This cover closes a left arm of a toy drone-car from below and keeps fingers, carpet and grit out of the rotor's gears. It comes off for service. 200,000 a year.

Origin on the rotor's axis, y outboard, z above the floor. The arm's upper half meets it at z 14.5; its outline there reaches 8.6 ahead and 11.5 aft at y -20.4, 7.35 and 7.65 at y 1.1, and 3.8 each way at y 9.1. Inboard, a neck 12.8 wide and 3.3 deep passes the body's wall at y -20.5.

Inside turn a gear 10.2 across on the axis and a 5.04 pinion at y -6.85; shaft ends reach down to z 7.3. The upper half has a boss, 2.8 across with a 1.1 pilot, ending at y -14.8, z 13.5. Its axle block, 3.5 wide and rounded below, hangs to z 12.75 from y 2 outward. Also below the seam hang its motor sleeve, 8.6 across round the pinion's axis, to z 11.6; its bush boss, 5.2 across on the rotor's axis, to z 11.5; and two ribs 0.8 thick, 3.4 either side of the middle, which run from the sleeve inboard through the neck, to z 12.3. Stay above z 5. The cover carries no wheel load.

With no wheel load to carry, the cover can be as light as a moulding allows: PP, 0.8 mm thick.

Under the gears it forms a bowl that follows both circles, 7.15 mm in radius round the rotor and 4 mm round the pinion. That leaves about 1 mm beside the gear and 0.5 mm beside the pinion. Its floor is at z 7.0 inside, 0.3 mm under the lowest shaft end, and at 6.2 outside. The bowl's lower edge is rounded.

One screw holds the cover. Its head sits in a well from below and clamps 1 mm of plastic against the upper half's boss. The boss enters a socket in the cover, which locates it sideways. The inboard neck lies in the body's wall and holds that end without a second screw. It also keeps the cover from dropping off while the arm is in the body: for service the body's upper shell comes off and the arm is lifted out first.

A rounded notch clears the axle block by 0.15 mm. Everything draws up or down, so the mould needs no slide.

The part in CadQuery (millimetres):

```python
"""Left arm bottom."""

import math
import cadquery as cq

WIDTH = 105  # over the wheels
ROTOR_Y = 37.5
WHEEL_D = 29
SEAM = WHEEL_D / 2  # the shells and the arms part at axle height
WALL = 0.8
DRAFT = 0.7
SLOPE = math.tan(math.radians(DRAFT))
SMALL_CLEAR = 1.6
SMALL_HEAD = 3.0
SMALL_BOSS = 2.8
SOCKET_Y = 17  # the body's sockets for the arms end here
ARM = [(-20.1, 8.2, 11.1, 4.5), (-12.6, 8.0, 9.8, 4.5), (-5.6, 7.8, 8.75, 4.45), (1.1, 7.35, 7.65, 4.35), (6.5, 6.05, 6.05, 3.9),
       (9.1, 3.8, 3.8, 3.1)]
ARM_ROOT = SOCKET_Y + 0.1 - ROTOR_Y
COLLAR = [(ARM_ROOT, 8.6, 11.5, 4.8), (-17.8, 8.45, 11.15, 4.8)]
NECK = [(y, 6.4, 6.4, 3.3) for y in (ARM_ROOT - 3.5, ARM_ROOT + 1.2)]
NECK_ROUND = (0.5, 0.15)
ARM_SCREW_Y, ARM_SCREW_SEAT, SPIGOT = -14.8, 12.5, 0.8  # the top's boss enters the bottom's by SPIGOT
BOWL_R, BOWL_NOSE_R, BOWL_Z = 7.15, 4.0, 6.2
POD_Z = 20.0
MODULE = 0.4
GEAR_TEETH = 24
PINION_TEETH = 10
MOTOR_Y = -MODULE * (GEAR_TEETH + PINION_TEETH) / 2 - 0.05  # the mesh neither binds nor skips at 0.1 more or less
WHEEL_W = 5.2
END_PLAY = 0.5  # the axle pin's shoulder stops on the arm and leaves the wheel this much
PIN_D = 1.5
AXLE_END = WIDTH / 2 - WHEEL_W - END_PLAY / 2 - ROTOR_Y


def blended(points, blends):
    """A closed wire whose corners are blended over the given shares of the edge before and the edge after."""
    ring, edges = [cq.Vector(*p) for p in points], []
    ends = [(p + (ring[k - 1] - p) * a, p + (ring[(k + 1) % len(ring)] - p) * b) for k, (p, (a, b)) in enumerate(zip(ring, blends))]
    for p, (start, end), (following, _) in zip(ring, ends, ends[1:] + ends[:1]):
        if (end - start).Length > 1e-6:
            edges.append(cq.Edge.makeBezier([start, p, end]))
        if (following - end).Length > 1e-6:
            edges.append(cq.Edge.makeLine(end, following))
    return cq.Wire.assembleEdges(edges)


def post(x, y, d, tip, root, slope=SLOPE):
    """A drafted round boss or core pin: d across at its tip, wider toward its root."""
    way = math.copysign(1, root - tip)
    height = abs(root - tip)
    return cq.Workplane(obj=cq.Solid.makeCone(d / 2, d / 2 + slope * height, height, cq.Vector(x, y, tip), cq.Vector(0, 0, way)))


def tube(rows, wall=0.0, past=(0, 0), fore=(0.8, 0.3), aft=(0.55, 0.15)):
    """Half an arm along y, under the seam, rounder in front than behind; past moves its two drafted ends along y."""
    sections = []
    for k, (y, before, behind, deep) in enumerate(rows):
        first, last = k == 0, k == len(rows) - 1
        y, lean, top = y + past[0] * first + past[1] * last, SLOPE * (first - last), deep - wall
        ring = [(wall - before, -wall), (wall + 0.25 - before, top), (behind - wall - 0.25, top), (behind - wall, -wall)]
        sections.append(blended([(x, y + lean * down, SEAM - down) for x, down in ring], [(0, 0), fore, aft[::-1], (0, 0)]))
    return cq.Solid.makeLoft(sections, len(rows) <= 3)


def bowl(wall):
    """The cover of the gears under each pod."""
    sections = []
    for z, less in ((SEAM - 0.5 + wall, wall), (BOWL_Z + wall, wall + 0.14)):
        r0, r1 = BOWL_R - less, BOWL_NOSE_R - less
        s = (r0 - r1) / -MOTOR_Y
        c = math.sqrt(1 - s * s)
        outline = (
            cq.Workplane("XY", origin=(0, 0, z))
            .moveTo(r0 * c, -r0 * s)
            .threePointArc((0, r0), (-r0 * c, -r0 * s))
            .lineTo(-r1 * c, MOTOR_Y - r1 * s)
            .threePointArc((0, MOTOR_Y - r1), (r1 * c, MOTOR_Y - r1 * s))
            .close()
        )
        sections.append(outline.val())
    cup = cq.Workplane(obj=cq.Solid.makeLoft(sections, True))
    return cup.edges("<Z").fillet(1.2 - wall * 0.9)


def arm_skin(wall=0.0):
    """The outside of the arm's lower half, or the room that lies a wall inside it."""
    rows = [(y - wall * max(y, 0) / ARM[-1][0], *size) for y, *size in ARM]
    root = cq.Plane(origin=(0, ARM_ROOT + 0.5 + 0.6 * wall, SEAM), xDir=(1, 0, 0), normal=(0, 1, SLOPE))
    limb = cq.Workplane(obj=tube(rows, wall * 1.05)).intersect(cq.Workplane(root).rect(60, 60).extrude(60))
    neck = tube(NECK, wall, (-wall, wall), NECK_ROUND, NECK_ROUND)
    collar = [] if wall else [tube(COLLAR)]
    return cq.Workplane("XY").newObject([limb.val(), *collar, neck, bowl(wall).val()]).combine()


AXLE_BLOCK = PIN_D / 2 + 1


def axle_block(gap=0.0):
    """The U-shaped block that takes the axle pin."""
    r = AXLE_BLOCK + gap
    return (
        cq.Workplane("XZ", origin=(0, 2, 0))
        .moveTo(-r, SEAM)
        .threePointArc((0, SEAM - r), (r, SEAM))
        .lineTo(r + 0.07, POD_Z)
        .lineTo(-r - 0.07, POD_Z)
        .close()
        .extrude(-(AXLE_END - 2))
    )


def make_right_arm_bottom():
    room = arm_skin(WALL).cut(post(0, ARM_SCREW_Y, SMALL_BOSS + 0.25 + 2 * WALL, ARM_SCREW_SEAT + 1 + SPIGOT, 5))
    arm = arm_skin().cut(room)
    # The screw's well, its hole, and the socket for the top's boss
    arm = (
        arm.cut(post(0, ARM_SCREW_Y, SMALL_HEAD, ARM_SCREW_SEAT, 5))
        .cut(cq.Workplane("XY", origin=(0, ARM_SCREW_Y, ARM_SCREW_SEAT)).circle(SMALL_CLEAR / 2).extrude(1))
        .cut(post(0, ARM_SCREW_Y, SMALL_BOSS + 0.15, ARM_SCREW_SEAT + 1, SEAM, 0.1))
    )
    return arm.cut(axle_block(0.15))


def make_left_arm_bottom():
    return make_right_arm_bottom().mirror("YZ")


result = make_left_arm_bottom()
```
